- Job: the air-driven back of a soft six-fingered egg gripper. Air in it curls the fingers down.
- Datum: centre of the top face of the stiffer sheet to which it is bonded. From there each finger of the sheet runs level for 5 mm, bends down 61.5° at 18.8 mm radius, then follows 49.8 mm radius to about 90°, 50 mm along. Fingers are 60° apart, 18.6 mm wide, narrowing to 11.1.
- Studs on the sheet, 0.8 high: 4.8 mm at the centre, with a 2 mm air hole; 1.8 mm on each finger, 45 mm along.
- Air tube: 2 mm, level, between two fingers, axis 2.2 mm up. A side eye 7.5 mm from the centre brings this part's air, at most 14 kPa. The tip, 0.3 mm from the centre, feeds the sheet's hole at 28 kPa; the two must stay apart.
- Hanger: potted cloth disc, 8.5 × 0.5 mm, 5.5 mm up, thread beneath; pull 4.5 N.
- Each tip presses with 0.28 N at 13 kPa. Inflated width: 95 mm at most.
- 50 a year.

The air is weak, so the rubber must be soft and the chambers tall. I use platinum silicone, Shore A 10, cast in the closed curl so that pressure goes into gripping. The backs rise to about 12.5 mm over the sheet. Eleven chambers a finger, at 4 mm pitch, have ribs that tie a 0.8 mm skin. The ribs are 0.7 mm thick at the sheet and fan out to as much as 1.1 mm under the skin.

The chambers are cast open toward the sheet, over six loose combs. The backs overhang their feet, and the rubber stretches off.

A 2 mm ring channel at 7.5 mm radius meets the tube's eye and feeds all six fingers; 2 × 2 mm channels run on through the ribs and take the small studs. A 5 mm well takes the central stud and the tube's tip. The 4 mm of rubber between well and ring grips the tube and parts the two airs along it; between the well and each finger's first chamber there are 2.85 mm. The port is 1.3 mm for a 2 mm tube, in a sleeve that ends 26 mm out, clear of the swelling backs.

A 9 mm seat on the crown holds the disc, with a recess for the thread.

The model, in build123d:

```python
"""Upper star. Platinum silicone, Shore A 10. Its 66 chambers are open toward the limiter, and curl the fingers down.

The limiter is the brief's stiffer sheet. Under it lies the lower star, 5 thick, whose underside is the gripping face.
z = 0 is the bench on which the egg stands; the brief's datum is at z = APEX, 61.1 up."""

import functools
import math
from build123d import *

EGG_R = 22
EGG_WAIST = 24                  # height of its widest circle
EGG_CAP_R = 17.5                # arc over the pointed end
EGG_FLANK_R = 41                # arc from there down to the waist
CAP_Z = EGG_WAIST + math.sqrt((EGG_FLANK_R - EGG_CAP_R) ** 2 - (EGG_FLANK_R - EGG_R) ** 2)
EGG_TOP = CAP_Z + EGG_CAP_R
LOWER_T = 5
LIMITER_T = 0.8
SOLE = 0
LOWER_BOND = SOLE + LOWER_T
UPPER_BOND = LOWER_BOND + LIMITER_T
APEX = EGG_TOP + UPPER_BOND     # top of the limiter
PALM = 5                        # from the centre to a finger's root
SHOULDER_R = 13
SHOULDER_TURN = math.radians(61.5)
FLANK_R = 44
FINGERS = 6
SECTOR = 360 / FINGERS
SPAN = 90
WIDEST = 20.5
FINGER_W = 18                   # up to there
TIP_W = 10.5
TIP_CENTRE = (SPAN - TIP_W) / 2
CHAMBERS = 11
PITCH = 4
RIBS = [PALM + k * PITCH for k in range(CHAMBERS + 1)]
UPPER_RIB = 0.7                 # the bands in the skin
UPPER_ROOF = 0.8
HAUNCH = 0.2                    # the upper skin thickens by so much toward its rim
SEPTUM = 1                      # wall between the chambers of neighbouring fingers
CHANNEL_W = 2                   # through the foot of the ribs, on the finger's centre line
CHANNEL_H = 2
RING_R = 7.5                    # the ring channel joins the upper star's six first chambers
RING_H = 4.4
WELL_D = 5                      # at the centre; it takes the air from the tube's tip to the hole in the limiter, apart from the chambers
WELL_H = 3.5
LOBE = [(13.5, 6.3), (17.5, 8.3), (20.3, 10.4), (21.8, 11.7), (22, 12.3), (21.5, 12.4), (20.5, 12.1), (19.2, 11.6), (17.7, 11), (16, 10.3), (13.8, 9.5), (10.5, 8.7)]
LOBE_TIP = [(49.8, 9, 8.6), (50.2, 6, 8.5)]      # length along the finger, width, height
BEAK_L = 1.3                    # the tip's outer corner is drawn out to a point
BEAK_SHARE = 0.25               # of the last section is left there
OVERHANG = 1                    # of the back beyond its foot, at the least
BULGE = [0, 0, 0.1, 0.1, 0.2, 0.2, 0.2, 0.2, 0.2, 0.2, 0.2]
SINK = 0.5                      # a section reaches this far past the bond face, which trims it
SEAT_D = 9
SEAT_Z = APEX + 5.5
SEAT_DEPTH = 1
CROWN_D = 12
RELIEF_D = 3.2                  # room for the loop under the patch
RELIEF_DEPTH = 0.6
PORT_Z = APEX + 2.2
PORT_D = 1.3                    # it stays tight on the tube while air stretches the star
SLEEVE_D = 3.6
SLEEVE_END = 26                 # its end stands free of the swelling backs, and seals on the tube
PORT = Plane.XZ.rotated((0, 0, 180)).shift_origin((0, 0, PORT_Z))     # in the upper star, whose port points along y
UPRIGHT = (Align.CENTER, Align.CENTER, Align.MIN)


def slope_at(length, layer):
    """A finger's slope at that length from the centre, measured in the layer that lies so far off the gripping face."""
    shoulder = SHOULDER_TURN * (SHOULDER_R + layer)
    bent = max(length - PALM, 0)
    return min(bent, shoulder) / (SHOULDER_R + layer) + max(bent - shoulder, 0) / (FLANK_R + layer)


def on_limiter(flat):
    """The length on the limiter that lies over that length of the lower star."""
    return flat + (UPPER_BOND - LOWER_T / 2) * slope_at(flat, LOWER_T / 2)


def on_flat(s):
    """The length of the lower star that lies under the length s on the limiter."""
    return s - (UPPER_BOND - LOWER_T / 2) * slope_at(s, UPPER_BOND)


def spine(s, off=UPPER_BOND):
    """Radius, height and slope at the length s along a finger, in the layer that lies off the gripping face by off."""
    slope = slope_at(s, UPPER_BOND)
    turn = min(slope, SHOULDER_TURN)
    x = min(s, PALM) + (SHOULDER_R - FLANK_R) * math.sin(turn) + (FLANK_R + off) * math.sin(slope)
    z = EGG_TOP - SHOULDER_R + (SHOULDER_R - FLANK_R) * math.cos(turn) + (FLANK_R + off) * math.cos(slope)
    return x, z, slope


REACH = on_limiter(SPAN / 2)


def across(s, off=UPPER_BOND):
    """The plane square to finger 1 at s: x across the finger, y out of its back."""
    x, z, slope = spine(s, off)
    return Plane((x, 0, z), x_dir=(0, 1, 0), z_dir=(math.cos(slope), 0, -math.sin(slope)))


def all_round(solid):
    """Finger 1's solid, once for each finger."""
    return [solid.rotate(Axis.Z, k * SECTOR, transform=True) for k in range(FINGERS)]


def foot_width(s, wide):
    """Of the bond face under a back that is so wide."""
    taper = min(max(on_flat(s) - WIDEST, 0) / (TIP_CENTRE - WIDEST), 1)
    return min(FINGER_W - (FINGER_W - TIP_W) * taper, wide - 2 * OVERHANG)


@functools.cache
def arch(off):
    """All that lies under finger 1's layer at off, down to the bench."""
    root, blend = (PALM, EGG_TOP + off), spine(PALM + SHOULDER_TURN * (SHOULDER_R + UPPER_BOND), off)[:2]
    with BuildPart() as part:
        with BuildSketch(Plane.XZ):
            with BuildLine():
                shoulder = RadiusArc(root, blend, SHOULDER_R + off)
                flank = JernArc(blend, shoulder % 1, FLANK_R + off, math.degrees(SHOULDER_TURN) - 90)
                Polyline(flank @ 1, ((flank @ 1).X, 0), (-PALM, 0), (-PALM, root[1]), root)
            make_face()
        extrude(amount=SPAN / 2, both=True)
    return part.part


@functools.cache
def sector(inset=0):
    """Finger 1's sixth of the star, less inset on both sides."""
    half = math.radians(SECTOR / 2)
    start, far = inset / math.sin(half), 2 * REACH
    with BuildPart() as wedge:
        with BuildSketch():
            Polygon((start, 0), (start + far, -far * math.tan(half)), (start + far, far * math.tan(half)), align=None)
        extrude(amount=2 * APEX)
    return wedge.part


def lobe_section(s, wide, high, roof=0):
    """The oval section of a finger's back; with roof, of the room in it, whose wall thickens to the rim below the belly."""
    drop = math.sqrt(1 - (foot_width(s, wide) / wide) ** 2)
    belly = high * drop / (1 + drop)
    half_w, half_h, haunch = wide / 2 - roof, high - belly - roof, HAUNCH if roof else 0
    sweep_to = math.acos((-SINK - belly) / half_h)
    side = []
    for k in range(1, 6):
        y, h = half_w * math.sin(sweep_to * k / 5), belly + half_h * math.cos(sweep_to * k / 5)
        side.append((y - haunch * (max(belly - h, 0) / (belly + SINK)) ** 2, h))
    with BuildSketch(across(s)) as section:
        with BuildLine():
            oval = Spline(*[(-y, h) for y, h in reversed(side)], (0, high - roof), *side)
            Line(oval @ 1, oval @ 0)
        make_face()
    return section.sketch


def band(k, roof=0):
    """Three sections from rib k to the next, the middle one bulged; with roof, of the chamber between their faces."""
    inset = UPPER_RIB / 2 / PITCH if roof else 0
    sections = []
    for share in (inset, 0.5, 1 - inset):
        wide, high = [a + share * (b - a) for a, b in zip(LOBE[k], LOBE[k + 1])]
        bulge = 4 * share * (1 - share) * BULGE[k]
        sections.append(lobe_section(RIBS[k] + share * PITCH, wide + 2 * bulge, high + bulge, roof))
    return sections


def feed_channel(low, high):
    """Finger 1's channel between two layers, from its first chamber to its last."""
    with BuildPart() as channel:
        for rib in RIBS[:-1]:
            with BuildSketch(across(rib + PITCH / 2, low)):
                Rectangle(CHANNEL_W, high - low, align=(Align.CENTER, Align.MIN))
        loft(ruled=True)
    return channel.part


def beak():
    """The back's last section, and the same shrunk toward its crest at the point."""
    s, _, high = LOBE_TIP[-1]
    end = lobe_section(*LOBE_TIP[-1])
    point = scale(end, BEAK_SHARE, about=across(s).from_local_coords((0, high)), mode=Mode.PRIVATE)
    return [end, point.translate(across(s).z_dir * BEAK_L)]


@functools.cache
def lobe():
    """The solid back of finger 1."""
    with BuildPart() as part:
        for k in range(CHAMBERS):
            loft(band(k))
        loft([lobe_section(*row) for row in [(RIBS[-1], *LOBE[-1]), *LOBE_TIP]])
        loft(beak())
        add(sector(), mode=Mode.INTERSECT)
    return part.part


@functools.cache
def port_sleeve():
    with BuildPart() as sleeve:
        with BuildSketch(PORT):
            Circle(SLEEVE_D / 2)
        extrude(amount=SLEEVE_END)
    return sleeve.part


@functools.cache
def upper_skin():
    """The upper star's outside: six lobes round the crown, which has the anchor's seat."""
    with BuildPart() as skin:
        add(all_round(lobe()))
        with Locations((0, 0, EGG_TOP)):
            Cylinder(CROWN_D / 2, SEAT_Z + SEAT_DEPTH - EGG_TOP, align=UPRIGHT)
        add(port_sleeve())
        with Locations((0, 0, SEAT_Z)):
            Cylinder(SEAT_D / 2, LOWER_T, align=UPRIGHT, mode=Mode.SUBTRACT)
            Cylinder(RELIEF_D / 2, 2 * RELIEF_DEPTH, mode=Mode.SUBTRACT)
    return skin.part


@functools.cache
def upper_chambers():
    """Finger 1's chambers in the upper star, and the channel through their ribs."""
    with BuildPart() as chambers:
        for k in range(CHAMBERS):
            loft(band(k, UPPER_ROOF))
        add(feed_channel(UPPER_BOND - LIMITER_T, UPPER_BOND + CHANNEL_H))
        add(sector(SEPTUM / 2), mode=Mode.INTERSECT)
    return chambers.part


def ring_and_well():
    with BuildPart() as hollows:
        with BuildSketch(Plane.XY.offset(APEX - SINK / 2)):
            Circle(RING_R + CHANNEL_W / 2)
            Circle(RING_R - CHANNEL_W / 2, mode=Mode.SUBTRACT)
        extrude(amount=SINK / 2 + RING_H)
        with Locations((0, 0, APEX - SINK)):
            Cylinder(WELL_D / 2, SINK + WELL_H, align=UPRIGHT)
    return hollows.part


def upper_air():
    """The hollows of the upper star."""
    with BuildPart() as air:
        add(all_round(upper_chambers()))
        add(port_sleeve(), mode=Mode.SUBTRACT)
        add(ring_and_well())
    return air.part


@functools.cache
def dome(off):
    """All that lies under the layer at off: six arches, so that no layer can turn on another."""
    with BuildPart() as sixth:
        add(arch(off))
        add(sector(), mode=Mode.INTERSECT)
    with BuildPart() as part:
        add(all_round(sixth.part))
    return part.part


with BuildPart() as star:
    add(upper_skin())
    add(upper_air(), mode=Mode.SUBTRACT)
    add(dome(UPPER_BOND), mode=Mode.SUBTRACT)
    with BuildSketch(PORT):
        Circle(PORT_D / 2)
    extrude(amount=REACH, mode=Mode.SUBTRACT)

result = star.part
```
